- Job: closes the front of a flameproof hull and holds all the cable entries there.
- Fits between two side walls 524.1 mm apart, on the floor and under a rim 324.6 mm above it.
- Datum: middle of the lower edge.
- Nine threaded entry bosses are welded in at a height of 297 mm, at x = −210, −150, −90, −30, 30, 90, 150, 192 and 234. Each has a 26 mm spigot, 9 mm long, and a 30 mm shoulder outside.
- Three upright ribs, 15.9 mm wide, are welded inside at x = −120, 0 and 120.
- A sensor shelf with about 5 kg of units is welded outside, below the entries.
- Explosion pressure inside: 7.5 bar.
- Wet plant air; the hull is painted.
- 100 a year.

With ribs at 120 mm pitch, the widest free strip is the 134 mm between an outer rib and the side wall. At 7.94 mm thick it sees 0.75 × 134² / (2 × 7.94²) = 107 MPa, so S355 plate has ample reserve for the row of holes. The 5 kg shelf does not matter beside that.

The wall is laser-cut, 524.1 × 324.6 mm, and needs no machining: the threads are in the bosses. Each hole is 26.3 mm, which lets a 26 mm spigot drop in, while the 30 mm shoulder still covers the edge for welding.

The tightest places are the three right-hand entries, 42 mm apart, with 15.7 mm of plate between their holes and 14.9 mm beyond the last, and the upper edge, with 14 mm. Every hole stays clear of the ribs, by 8.9 mm at the closest.

The part in OpenSCAD (millimetres):

```openscad
// Front wall.

$fn = 96;

WALL = 7.94;
SEAM = 0.3;  // play of a boss's spigot in its hole, on the diameter
HULL_X = 270;
GROUND = 147;
RIM_Z = 500;
RIM_T = 20.5;
GLAND_Z = 452;
ENTRY_BOSS = [30, 30, 26];
FRONT_GLANDS_X = [
    ["left drop", -210],
    ["left sonar", -150],
    ["gas", -90],
    ["service", -30],
    ["lidar", 30],
    ["pan", 90],
    ["right sonar", 150],
    ["speaker", 192],
    ["right drop", 234]
];
FLOOR_Z = GROUND + WALL;
WALL_TOP = RIM_Z - RIM_T;
WALL_H = WALL_TOP - FLOOR_Z;
eps = 0.01;

module wall() {
    difference() {
        translate([WALL - HULL_X, 0, -WALL / 2])
            cube([2 * (HULL_X - WALL), WALL_H, WALL]);
        for (gland = FRONT_GLANDS_X)
            translate([gland[1], GLAND_Z - FLOOR_Z, 0])
                cylinder(d = ENTRY_BOSS[2] + SEAM, h = WALL + 2 * eps, center = true);
    }
}

wall();
```
